The roof of a small quadcopter ties eight M3 posts together at (±13, -73), (±17.5, ±37.5) and (±13, 77) mm from the stack's centre, nose toward minus y, and carries a 38 mm wide battery on a pad, held by a 20 mm strap round the plate near y = 2. Side walls 2 mm thick enter from below with tabs 5 mm long and 2.2 mm high at (±13.5, -65) and (±13.5, -41), four M3 screw ends rise 1.5 mm above the underside at (±15.25, ±15.25), and a soft lead channel, 17.7 mm wide with a flange 19.9 wide and 1 thick on top, slides in from the tail as far as y = 24. The battery presses with 20 N at full thrust and nothing hard may stand up beneath it, a camera at y = -63 looks up to 45 degrees between the front posts, and the yearly need is 1,500.

At 2.5 mm thick the plate keeps the 2.2 mm tabs below its top face, and it bears the battery's 20 N over the 75 mm between the middle posts with ease. Taken at mid-span, the moment is 20 x 75 / 4 = 375 N mm. The window there leaves 22 mm of the 38 mm width, so 2.5 mm of phenolic laminate sees 16 MPa, against a bending strength of about 100. It is routed from sheet.

The rest keeps the top flat under the pack. The two post holes at y = 37.5 are countersunk, the screw ends finish inside 4 mm holes, and a rebate 1 mm deep takes the lead channel's flange flush.

The lead slot is 18 mm wide and open at the tail, so the channel slides in. A notch 17.6 mm wide runs back to y = -64 and opens the camera's view. The tab slots have relieved corners, because a round cutter leaves none square.

CAD program (CadQuery, mm):

```python
"""Top plate."""

import math
import cadquery as cq

TOP_T = 2.5
M3_CLEAR = 3.2
CUTTER_R = 1.2  # least inside corner of the routed pieces, but for the reliefs at tabs and slots
EDGE = 0.3
M3_SINK = 6.9
STACK_RELIEF = 4
STACK = 30.5  # standard flight stack pattern
NOSE_POST, CAGE_POST, BAY_POST, TAIL_POST = (13, -73), (17.5, -37.5), (17.5, 37.5), (13, 77)
POST_EAR = 4.2
TOP_HALF = 19
NOTCH_HALF, NOTCH_Y = NOSE_POST[0] - POST_EAR, -64  # the lens looks up between the nose posts
SLOT_W, SLOT_FROM, SLOT_R, REBATE_W, REBATE_H = 18, 24, 3, 1.1, 1  # the battery leads lie in the top plate, in their grommet
SIDE_X = 12.5
SIDE_T = 2
SIDE_TABS = [(-67.5, -62.5), (-43.5, -38.5)]
TAB_PLAY = 0.08
TAB_END_PLAY = 0.05
TAB_RELIEF = 0.9
CORNERS = {"front right": (-1, -1), "front left": (1, -1), "rear left": (1, 1), "rear right": (-1, 1)}


def pair(x, y):
    return [(-x, y), (x, y)]


def four(x, y):
    return [(sx * x, sy * y) for sx, sy in CORNERS.values()]


def rounded(corners):
    """A polygon of (x, y, corner radius)."""
    shape = cq.Sketch().polygon([c[:2] for c in corners + corners[:1]])
    for x, y, r in corners:
        shape = shape.reset().vertices(cq.selectors.NearestToPointSelector((x, y, 0))).fillet(r)
    return shape.reset()


def left_and_right(half):
    return half + [(-x, y, r) for x, y, r in reversed(half) if x]


def mouths(plate, side, places):
    """The edges of the holes and slots at those places, on the plate's lower ("<Z") or upper (">Z") face."""
    edges = []
    for wire in plate.faces(side).val().innerWires():
        center = wire.BoundingBox().center
        if any(math.dist((center.x, center.y), p) < 0.1 for p in places):
            edges += wire.Edges()
    return edges


STACK_HOLES = four(STACK / 2, STACK / 2)
FRONT_POSTS = pair(*NOSE_POST) + pair(*CAGE_POST)
TAB_PLACES = [p for y0, y1 in SIDE_TABS for p in pair(SIDE_X + SIDE_T / 2, (y0 + y1) / 2)]


def tab_slot():
    """Square at its ends, with a relief for the cutter in each corner"""
    x = SIDE_T / 2 + TAB_PLAY
    y = (SIDE_TABS[0][1] - SIDE_TABS[0][0]) / 2 + TAB_END_PLAY
    r = TAB_RELIEF
    return (
        cq.Workplane("XY")
        .moveTo(-x, -y)
        .lineTo(x, -y)
        .threePointArc((x + r, -y + r), (x, -y + 2 * r))
        .lineTo(x, y - 2 * r)
        .threePointArc((x + r, y - r), (x, y))
        .lineTo(-x, y)
        .threePointArc((-x - r, y - r), (-x, y - 2 * r))
        .lineTo(-x, -y + 2 * r)
        .threePointArc((-x - r, -y + r), (-x, -y))
        .close()
        .extrude(TOP_T)
    )


def chevron(y, half, length):
    """A lightening window that points to the nose"""
    return rounded(left_and_right([(0, y - length / 2, 1.5), (half, y - length / 6, 1.5), (half, y + length / 2, CUTTER_R), (0, y + length / 4, 1.5)]))


def lead_slot(more, end=TAIL_POST[1] + 3 * POST_EAR):
    """That much wider than the top plate's slot, which is open at the tail"""
    half = SLOT_W / 2 + more
    return rounded(left_and_right([(half, SLOT_FROM - more, SLOT_R + more), (half, end, 1.5)]))


def make_top_plate():
    ear, end = CAGE_POST[0] + POST_EAR, NOSE_POST[0] + POST_EAR
    nose, tail = NOSE_POST[1] - POST_EAR, TAIL_POST[1] + POST_EAR
    outline = rounded(left_and_right([
        (NOTCH_HALF, NOTCH_Y, 4), (NOTCH_HALF, nose, 4), (end, nose, POST_EAR), (end, -66, 10),
        (ear, -40, 8), (ear, -33, 6), (TOP_HALF, -26, 10), (TOP_HALF, 26, 10),
        (ear, 33, 6), (ear, 41, 6), (end, 52, 10), (end, tail, POST_EAR),
        (SLOT_W / 2, tail, 1), (SLOT_W / 2, SLOT_FROM, SLOT_R),
    ]))
    plate = cq.Workplane("XY").placeSketch(outline).extrude(TOP_T)
    for x, y in TAB_PLACES:
        plate = plate.cut(tab_slot().translate((x, y, 0)))
    for y in (-49, -27, 0):
        plate = plate.cut(cq.Workplane("XY").placeSketch(chevron(y, 8, 16)).extrude(TOP_T))
    plate = (
        plate.faces(">Z").workplane(origin=(0, 0, TOP_T))
        .pushPoints(FRONT_POSTS + pair(*TAIL_POST)).hole(M3_CLEAR)
        .pushPoints(STACK_HOLES).hole(STACK_RELIEF)
    )
    edges = mouths(plate, "<Z", TAB_PLACES + STACK_HOLES) + mouths(plate, ">Z", FRONT_POSTS + pair(*TAIL_POST))
    plate = plate.newObject(edges).chamfer(EDGE)
    plate = (
        plate.faces(">Z").workplane(origin=(0, 0, TOP_T))
        .pushPoints(pair(*BAY_POST)).cskHole(M3_CLEAR, M3_SINK, 90)
    )
    # the grommet's roof lies flush in this rebate
    rebate = cq.Workplane("XY", origin=(0, 0, TOP_T - REBATE_H)).placeSketch(lead_slot(REBATE_W)).extrude(REBATE_H)
    return plate.cut(rebate)


result = make_top_plate()
```
